The upper run of a rubber track is carried by small free-turning rollers. Each has an aluminium hub with a plain rim, 84 mm across and 36 wide. This part is the running surface on that rim.

- The belt's inner face runs 55 mm above the roller's axis, at up to 8.3 km/h.
- Guide horns pass on one side, 22 mm from the middle of the rim, and need 4 mm of play.
- A horn can push sideways with 500 N, and the part must not creep off the rim.
- It should run quietly, and cope with mud, grit and water.
- 1,600 a year.

Rubber on a rubber belt runs quietly and lets grit press in instead of grinding. Natural rubber resists tearing well, and there is no oil here to harm it.

The rim and the belt's height leave 13 mm of thickness, so the outside is 110 mm across. The width stays at the rim's 36 mm, which keeps the 4 mm to the horns.

A loose ring could walk sideways under a horn's push. Moulded onto the hub and bonded over the whole rim, it stays put. A horn pushes at one spot, and soft rubber spreads little of that round the rim. The horn is about 20 mm long there; if only the bond beside it held, it would see 500 / (20 x 36) = 0.7 MPa of shear. A sound bond of rubber to metal holds several MPa, so the rim needs no flanges. The outer corners are rounded by 5 mm, because a sharp rubber edge next to the horns would be the first thing to tear.

The part in CadQuery (millimetres):

```python
"""Roller tyre."""

import cadquery as cq

ROLLER_R, ROLLER_W, ROLLER_RIM = 55, 36, 42

result = (
    cq.Workplane("XY")
    .circle(ROLLER_R)
    .extrude(ROLLER_W / 2, both=True)
    .faces("|Z")
    .edges()
    .fillet(5)
    .cut(cq.Workplane("XY").circle(ROLLER_RIM).extrude(ROLLER_W, both=True))
)
```
